Hair and grit must be kept out of three bearings under a robot vacuum, and one ring should serve all three places. Two are on 7.9 mm brush shafts turning at 130 rpm, in a 1 mm gap between a bronze bush 12 mm across and a hub; the hub's top has bearing faces inside 10.6 mm and from 14 to 16.8 mm diameter. The third is on an 8.4 mm roller neck turning at 1,270 rpm, with 1.5 mm between the roller's shoulder and a wall that has a 12 mm wide slot. The slot lets the roller in from below: it runs from the neck down to the roller guard, 12.5 mm below the roller's axis. The ring carries no load. With three in each robot, 60,000 are used a year.

A light rubbing contact is enough here, and felt gives it without a lip or grease. It also catches fine dust. A flat ring is cut straight from sheet on a steel-rule die.

The bore is 8.4 mm: it fits the roller's neck, where the ring can be glued, and leaves the brush shafts free. The outside is 15 mm. That covers the 12 mm bush by 1.5 mm all round and the slot by as much at its sides, and reaches 0.5 mm onto the hub's outer face.

Thickness is 1 mm, which fills the brush gap without squeezing and so adds little drag. At the roller it leaves 0.5 mm to the wall, so the ring doesn't rub hard at the higher speed; above and beside the neck, hair has to find its way through a narrow gap behind an overlapping edge.

Below the neck the ring can't do it alone. It ends 7.5 mm under the axis and the slot goes on to 12.5 mm, so by itself it would leave a hole 12 mm wide and 5 mm high open to the roller's bearing. A larger ring wouldn't suit the brushes, so the roller guard's designer is asked for a tongue 11.6 mm wide and 1.6 mm thick that rises 7.5 mm into the slot, midway in the 2 mm wall. It ends 5 mm under the axis, 0.8 mm clear of the neck and 2.5 mm above the ring's lower edge, and leaves only slits under 0.5 mm wide at its sides. The guard doesn't have this tongue yet; until it does, the hole stays open, so it must be added before the robot is made.

The part in CadQuery (millimetres):

```python
"""Felt washer."""

import cadquery as cq

SHAFT_D = 8

washer = (
    cq.Workplane("XY")
    .circle(15 / 2)
    .circle((SHAFT_D + 0.4) / 2)
    .extrude(1)
)

result = washer
```
